One end of a switch housing is open, and this piece must close it before resin is poured, and lead a 2.8 mm cable out upward without a sharp bend. From the housing's end face and underside: the housing is 6 mm wide and 9.3 mm high, with its upper edges rounded by 0.7 mm, its trough is 4.2 mm wide with a ceiling at 7.9 mm, a slot 4.5 mm wide runs 5.6 mm back through the roof above that, and the cable's axis stands 3.0 mm behind the end face. The resin must hold the piece for good against tugs on the cable; the yearly need is 50,000.

A soft piece seals against the housing and gives way with the cable, so the cap is moulded in TPU.

It is an angle in side view. A plate 0.7 mm thick covers the open end and matches the housing's outline. A head fills the roof slot, 4.5 mm wide, and rises 1.5 mm above the roof, so the cable is held over 2.9 mm before it can bend. Round the 2.8 mm hole the head has 0.85 mm of wall at the sides.

Behind the plate a plug 2.2 mm wide reaches 1.4 mm into the trough, and clears the cable by 0.2 mm. It is narrower than the trough by 1 mm on each side, so resin flows round it. A smooth plug wouldn't lock the cap: it narrows downward, so against an upward tug only the resin's bond to TPU would hold it. So a 0.8 mm hole runs through the plug from side to side, halfway up and centred 0.6 mm behind the plate. The resin fills it and sets as a pin across the plug, with 0.4 mm of TPU behind it. The hole costs a side core in the mould. The mould parts under the head, and the upper edges are rounded by 0.2 mm.

The part in FreeCAD (millimetres):

```python
"""Block switch cap. Closes the front of the trough and leads the cable out upward.

X = 0 is the plate's outer face, 0.7 mm in front of the housing's end face; Z = 0 is the housing's underside.
"""

import math

import FreeCAD as App
import Part
from FreeCAD import Vector

CHANNEL_DEPTH = 3
LEAD_D = 2.8
DRAFT = 0.5
SLOPE = math.tan(math.radians(DRAFT))
POTTING_T = 0.9
BLOCK_LIFT = 0.2
BLOCK_W = 6
BLOCK_H = 9.3
BLOCK_EDGE_R = 0.7
BLOCK_CEILING = 7.9
CAP_T, CAP_L, CAP_W, CAP_RISE, BLOCK_LEAD_X = 0.7, 6.3, 4.5, 1.5, 3.7
CAP_CORNER_R, CAP_EDGE_R = 0.4, 0.2
CAP_PLUG_L, CAP_PLUG_W = 1.4, 2.2
CAP_KEY_D, CAP_KEY_AT = 0.8, 0.6  # the plug's cross hole, and how far behind the plate its axis lies
LUG_Z = CHANNEL_DEPTH - BLOCK_LIFT


def span(x0, x1, width, z=0):
    """A rectangle from x0 to x1, lying at the height z."""
    y = width / 2
    return Part.makePolygon([Vector(x0, -y, z), Vector(x1, -y, z), Vector(x1, y, z), Vector(x0, y, z), Vector(x0, -y, z)])


def block_section(x, length):
    """The housing seen end on: widest at LUG_Z, 2.8 mm above its underside, where its mould parts."""
    side = [(BLOCK_W / 2 - LUG_Z * SLOPE, 0), (BLOCK_W / 2, LUG_Z), (BLOCK_W / 2 - (BLOCK_H - LUG_Z) * SLOPE, BLOCK_H)]
    points = [Vector(x, y, z) for y, z in side + [(-y, z) for y, z in reversed(side)]]
    block = Part.Face(Part.makePolygon(points + points[:1])).extrude(Vector(length, 0, 0))
    top_sides = [e for e in block.Edges if e.CenterOfMass.z > BLOCK_H - 0.001 and abs(e.CenterOfMass.y) > 1]
    return block.makeFillet(BLOCK_EDGE_R, top_sides)


def cap_plan(length, width, z=BLOCK_CEILING, inset=0):
    """A level outline of the cap, with its two front corners rounded, drawn in by inset all round."""
    x0, x1, y = inset, length - inset, width / 2 - inset
    r = CAP_CORNER_R - inset
    k = r * (1 - math.sqrt(0.5))
    return Part.Wire([
        Part.LineSegment(Vector(x1, -y, z), Vector(x1, y, z)).toShape(),
        Part.LineSegment(Vector(x1, y, z), Vector(x0 + r, y, z)).toShape(),
        Part.Arc(Vector(x0 + r, y, z), Vector(x0 + k, y - k, z), Vector(x0, y - r, z)).toShape(),
        Part.LineSegment(Vector(x0, y - r, z), Vector(x0, r - y, z)).toShape(),
        Part.Arc(Vector(x0, r - y, z), Vector(x0 + k, k - y, z), Vector(x0 + r, -y, z)).toShape(),
        Part.LineSegment(Vector(x0 + r, -y, z), Vector(x1, -y, z)).toShape(),
    ])


roof = BLOCK_H - BLOCK_CEILING
top = BLOCK_H + CAP_RISE

cap = Part.Face(cap_plan(CAP_T, BLOCK_W)).extrude(Vector(0, 0, roof))
cap = cap.common(block_section(0, CAP_T))
plate = Part.makeLoft([cap_plan(CAP_T, BLOCK_W), cap_plan(CAP_T, BLOCK_W, 0, BLOCK_CEILING * SLOPE)], True, True)

# a plug behind the plate, round which the resin sets
inset = (BLOCK_CEILING - POTTING_T) * SLOPE
plug = Part.makeLoft([
    span(CAP_T / 2, CAP_T + CAP_PLUG_L, CAP_PLUG_W, BLOCK_CEILING),
    span(CAP_T / 2 + inset, CAP_T + CAP_PLUG_L - inset, CAP_PLUG_W - 2 * inset, POTTING_T),
], True, True)

lead_block = Part.Face(cap_plan(CAP_L, CAP_W)).extrude(Vector(0, 0, roof + CAP_RISE))
cap = cap.fuse(plate).fuse(plug).fuse(lead_block).removeSplitter()
cap = cap.makeFillet(CAP_EDGE_R, [e for e in cap.Edges if e.CenterOfMass.z > top - 0.001])

cap = cap.cut(Part.makeCylinder(LEAD_D / 2, roof + CAP_RISE, Vector(BLOCK_LEAD_X, 0, BLOCK_CEILING)))
# resin fills this hole through the plug, and locks the cap against an upward tug
key_start = Vector(CAP_T + CAP_KEY_AT, -CAP_PLUG_W / 2, (POTTING_T + BLOCK_CEILING) / 2)
cap = cap.cut(Part.makeCylinder(CAP_KEY_D / 2, CAP_PLUG_W, key_start, Vector(0, 1, 0)))

result = cap
Part.show(result)
```
